Spray liquid on a farm drone is broken into fine drops by this part, which spins at up to 16,000 rpm on a 4 mm motor shaft with a flat 1.6 mm from its axis, 6 mm long, ending in a shoulder and an M3 stud 5.5 mm long. Measured from that shoulder back towards the motor, a fixed hood 48 mm across ends at 5 mm, with the motor's face at 7.5 mm, and a pipe beside the motor delivers the liquid 19 mm from the axis. Farm chemicals wet it all day, and 8,000 are needed a year.

Drops must leave clear of the hood, so the disc is 54 mm across and overhangs it by 3 mm all round. Its rim then runs at 45 m/s; the hoop stress, density times speed squared, is only 3 MPa. Acetal takes that, hardly swells in water and moulds the fine ribs cleanly.

The plate is 2 mm thick, which leaves room for a nut on the stud. On the side that the liquid reaches, thirty ribs run from 20.8 mm radius almost to the rim. The liquid lands about where they begin and is driven out between them in thirty even streams. A groove 1.2 mm wide across their outer ends cuts the streams finer. The ribs are 2.8 mm high and pass the hood by 2.2 mm.

A 5.5 mm hub with a matching flat takes the torque and stops 2 mm short of the motor. It is 0.5 mm shorter than the shaft's flat: at the full 6 mm, a hub moulded only 0.1 mm too long would meet the flat's end, on one side, before the plate meets the shoulder, and the disc would then sit askew and wobble.

The part in build123d (millimetres):

```python
"""Atomizer disc. Liquid lands inside the ribs and runs out between them; a groove across their ends cuts it finer."""

import math
from build123d import *

def tan(degrees):
    return math.tan(math.radians(degrees))


Z = Vector(0, 0, 1)
ATOMIZER_SHAFT = 4
ATOMIZER_D = 54
ATOMIZER_T = 2


def outline(corners, plane=Plane.XY, inset=0):
    """A polygon of (x, y) or (x, y, corner radius)."""
    with BuildSketch(plane) as sketch:
        Polygon(*[c[:2] for c in corners], align=None)
        for x, y, radius in (c for c in corners if len(c) > 2):
            fillet(sketch.vertices().sort_by_distance((x, y, 0))[0], radius)
        if inset:
            offset(amount=-inset, kind=Kind.INTERSECTION)
    return sketch.sketch


def flatted(d, flat, plane):
    """A round with one flat, so far from its middle."""
    with BuildSketch(plane) as sketch:
        Circle(d / 2)
        with Locations((flat + d / 2, 0)):
            Rectangle(d, d, mode=Mode.SUBTRACT)
    return sketch.sketch


def post(foot, d, length, draft=0, way=Z, mode=Mode.ADD):
    """A round boss that narrows from its foot by the draft."""
    plane = Plane(foot, z_dir=way)
    add(Solid.make_cone(d / 2, d / 2 - length * tan(draft), length, plane) if draft else Solid.make_cylinder(d / 2, length, plane), mode=mode)


def bore(mouth, d, depth, draft=0, way=-Z):
    post(mouth, d, depth, draft, way, Mode.SUBTRACT)


def turned(profile, mode=Mode.ADD):
    revolve(outline(profile, Plane.XZ), Axis.Z, mode=mode)


r = ATOMIZER_D / 2
with BuildPart() as disc:
    turned([(0, -5.5), (3.8, -5.5), (4, 0), (r, 0), (r, ATOMIZER_T), (0, ATOMIZER_T)])  # the hub is shorter than the shaft's flat, so that the plate seats on the shoulder
    with BuildSketch():
        with PolarLocations(r - 3.2, 30):
            Rectangle(6, 1.4)
    extrude(amount=-2.8)
    turned([(r - 2.6, -3), (r - 1.4, -3), (r - 1.4, -1.6), (r - 2.6, -1.6)], Mode.SUBTRACT)
    extrude(flatted(ATOMIZER_SHAFT + 0.1, ATOMIZER_SHAFT / 2 - 0.35, Plane.XY), -6, mode=Mode.SUBTRACT)
    bore((0, 0, ATOMIZER_T), 3.1, ATOMIZER_T)

result = disc.part
```
